An electrical cabinet on a vehicle closes with a gasketed door. Its side walls are folded inward to make two upright jambs, but above and below the opening the gasket has nothing to press on. This part fills that gap, once at the roof and once at the floor. 120 a year.

- The jambs are 3 mm sheet, 265 mm apart, with their outer faces in one plane.
- Roof and floor are 3 mm sheet, 741 mm apart.
- The gasket is foam, 12 mm wide. Its outer edge runs about 8 mm from both roof and floor.
- The breakers' mounting plate, 234 × 324 mm, is fitted through the opening.
- The cabinet is mild steel, welded and then powder coated.
- Dust and rain must stay out.

The gasket needs one flat frame all round. A plain strip of 3.04 mm S235, as thick as the jambs and set flush with them, carries on their plane without a step that could leak.

The strip is 265 mm long, to fit between the jambs, and 30 mm high. The gasket covers the band from 8 to 20 mm off the roof or floor, so 10 mm of strip remain beyond it if the door hangs a little low or high.

Two strips leave an opening 681 mm high, ample for the mounting plate. The part is symmetrical, so the same strip serves at the top and at the bottom. It is cut by laser, welded to floor or roof and to both jambs with unbroken seams, and coated with the cabinet. The gasket crosses the joints with the jambs, so their welds are ground flush on the outer face before coating.

CAD program (build123d, mm):

```python
"""Breaker sill."""

import math
from build123d import *

ADD = Mode.ADD
T3 = 3.04


def sin(degrees):
    return math.sin(math.radians(degrees))


def cos(degrees):
    return math.cos(math.radians(degrees))


def level(z):
    return Plane.XY.offset(z)


def rect(u0, u1, v0, v1, radius=0):
    return [(u0, v0, radius), (u1, v0, radius), (u1, v1, radius), (u0, v1, radius)]


def outline(corners):
    """A face through corners (u, v), or (u, v, radius) where they are rounded."""
    points, arcs = [Vector(*c[:2]) for c in corners], []
    for k, corner in enumerate(corners):
        p, radius = points[k], corner[2] if len(corner) > 2 else 0
        a, b = (points[k - 1] - p).normalized(), (points[(k + 1) % len(points)] - p).normalized()
        half = a.get_angle(b) / 2
        back = radius * cos(half) / sin(half)
        arcs.append((p + a * back, p + (a + b).normalized() * (radius / sin(half) - radius), p + b * back) if radius else (p, p, p))
    edges = []
    for arc, following in zip(arcs, arcs[1:] + arcs[:1]):
        if (arc[0] - arc[2]).length > 1e-6:
            edges.append(Edge.make_three_point_arc(*arc))
        if (arc[2] - following[0]).length > 1e-6:
            edges.append(Edge.make_line(arc[2], following[0]))
    face = Face(Wire(edges))
    return face if face.normal_at().Z > 0 else -face


def prism(plane, corners, height, mode=ADD, taper=0):
    """Extrudes an outline from a plane; a negative height goes behind it."""
    face = plane * outline(corners)
    extrude(face if height > 0 else -face, abs(height), dir=plane.z_dir * math.copysign(1, height), taper=taper, mode=mode)


def block(x0, x1, y0, y1, z0, z1, radius=0, mode=ADD):
    """A box between faces, with its upright edges rounded."""
    prism(level(z0), rect(x0, x1, y0, y1, radius), z1 - z0, mode)


DECK_Y = 585
BREAKER_X = (1630, 1985)
BREAKER_JAMBS = (30, 60)
SILL = 30
BREAKER_MOUTH = (BREAKER_X[0] + BREAKER_JAMBS[0], BREAKER_X[1] - BREAKER_JAMBS[1])

with BuildPart() as part:
    block(*BREAKER_MOUTH, DECK_Y - T3, DECK_Y, 0, SILL)

result = part.part
```
